The scrubbing rollers of a pool robot are split in two halves, and each half needs a stiff core inside its rubber sleeve. Measure z from the half's inner end, outward along its axis.
- Sleeve: 151.8 mm long. Its bore is twelve-sided, 30.95 mm in radius over the corners at z 0, and narrows outward by 0.6 degrees a side.
- Inner end: a pressed-in bearing plug, 10 mm long, whose flange takes z 0 to 1.5.
- Outer end: a driving hexagon, 14 mm across flats, enters from z 151.8 to 138.8. A 3.5 mm screw through it reaches 10.5 mm further in.
- A fixed bearing face at z 153.7 takes the end thrust.
- Torque about 0.3 N m at 78 rpm.
- The core must fill with water and not float.
- 160,000 a year.

The sleeve must not slip, and glue would make it hard to renew. I give the core the same twelve sides and taper as the bore but 0.25 mm more radius, so the rubber is stretched on and the corners carry the torque.

It is a moulded ABS tube. The bore has a radius of 27.1 mm at the inner end and tapers with the outside, so the wall stays 3 mm at the flats along the whole length, and the long core pin can draw out. The open inner end takes the plug.

The outer end is shut by a 3 mm wall round a hexagon socket, 13 mm deep. Six ribs tie the socket to the tube, and a boss below its floor takes the screw. A raised ring on the end face stops at z 153.4, 0.3 mm short of the bearing face, so only a narrow ring rubs. Three 5 mm holes let the core flood. The 100 cm³ of ABS weighs only about 5 g in water, so little air may stay inside. With the holes at a radius of 20 mm, about 10 cm³ would stay above them even after the roller has turned, and the bare core would float. I put them at a radius of 22.5 mm, where their edges come within 0.6 mm of the bore's wall: that leaves about 2 cm³ of air, and it sinks.

The part in CadQuery (millimetres):

```python
"""Brush core. Twelve-sided tube, shut at its outer end round a hexagon socket and a screw boss; a ring there bears on the fixed bearing face."""

import math
import cadquery as cq

DRAFT = 0.6  # least draft, degrees
SCREW = {2.9: (5.5, 2.4, 2.3, 3.2, 6), 3.5: (6.6, 2.9, 2.8, 3.9, 7), 4.2: (8, 3.5, 3.3, 4.6, 8.4)}
JOURNAL_END = 154
BRUSH_HEX = 14
HEX_END = 141
FINS = 12
BRUSH_LENGTH = 151.8
CORE_R = 31.2
CORE_BORE_R = 27.1
THRUST_RING = 1.6
PLUG_FLANGE = 1.5


def slope(length, degrees=DRAFT):
    return abs(length) * math.tan(math.radians(degrees))


def turned(profile):
    """A body of revolution about Z through (r, z) points."""
    return cq.Workplane("XZ").polyline(profile).close().revolve(360, (0, 0, 0), (0, 1, 0))


def blocks(x0, x1, half, root, tip, count, draft=1.0):
    """Drafted blocks round Z that have these sizes at their tip and grow toward their root."""
    more = slope(tip - root, draft)
    return (
        cq.Workplane("XY", origin=(0, 0, root))
        .polarArray((x0 + x1) / 2, 0, 360, count)
        .rect(x1 - x0 + 2 * more, 2 * (half + more))
        .extrude(tip - root, taper=draft)
    )


def cone(d, root, tip, draft=DRAFT):
    """A boss or core pin on Z, d across at its tip."""
    return turned([(0, root), (d / 2 + slope(tip - root, draft), root), (d / 2, tip), (0, tip)])


def bore(d, mouth, floor, lead=0.4, draft=DRAFT):
    """A cored hole on Z with a lead-in at its mouth, d across 4 mm in."""
    step, r = math.copysign(lead, floor - mouth), d / 2 + slope(4, draft)
    return turned([(0, mouth), (r + lead, mouth), (r, mouth + step), (r - slope(floor - mouth, draft), floor), (0, floor)])


def hexagon(across_flats, start, end):
    """A hexagonal prism on Z that narrows by 1 degree from start to end."""
    return (
        cq.Workplane("XY", origin=(0, 0, start))
        .polygon(6, 2 * across_flats / math.sqrt(3))
        .extrude(end - start, taper=1)
    )


def core_prism(radius, z0, z1):
    """Twelve-sided, with this radius over the corners at the inner end of the brush, and narrowing outboard."""
    return (
        cq.Workplane("XY", origin=(0, 0, z0))
        .polygon(FINS, 2 * (radius - slope(z0) / math.cos(math.pi / FINS)))
        .extrude(z1 - z0, taper=DRAFT)
    )


socket_floor = BRUSH_LENGTH - (JOURNAL_END - HEX_END)
flood_holes = (
    cq.Workplane("XY", origin=(0, 0, BRUSH_LENGTH))
    .polarArray(22.5, 30, 360, 3)
    .circle(2.5)
    .extrude(-3)
)
core = (
    core_prism(CORE_R, PLUG_FLANGE, BRUSH_LENGTH)
    .cut(cone(2 * (CORE_BORE_R - slope(BRUSH_LENGTH - 3)), 0, BRUSH_LENGTH - 3))
    .union(turned([(11, BRUSH_LENGTH), (14, BRUSH_LENGTH), (13.8, BRUSH_LENGTH + THRUST_RING), (11.2, BRUSH_LENGTH + THRUST_RING)]))
    .union(hexagon(BRUSH_HEX + 5.4, BRUSH_LENGTH - 1, socket_floor - 2.6))
    .union(cone(SCREW[3.5][4], socket_floor - 1, socket_floor - 13))
    .union(blocks(9, CORE_BORE_R + 0.5, 0.8, BRUSH_LENGTH - 1, socket_floor, 6))
    .cut(hexagon(BRUSH_HEX + 0.1, BRUSH_LENGTH, socket_floor))
    .cut(bore(SCREW[3.5][2], socket_floor, socket_floor - 13))
    .cut(flood_holes)  # lets the core flood; near the bore's wall, so that little air stays
)

result = core
```
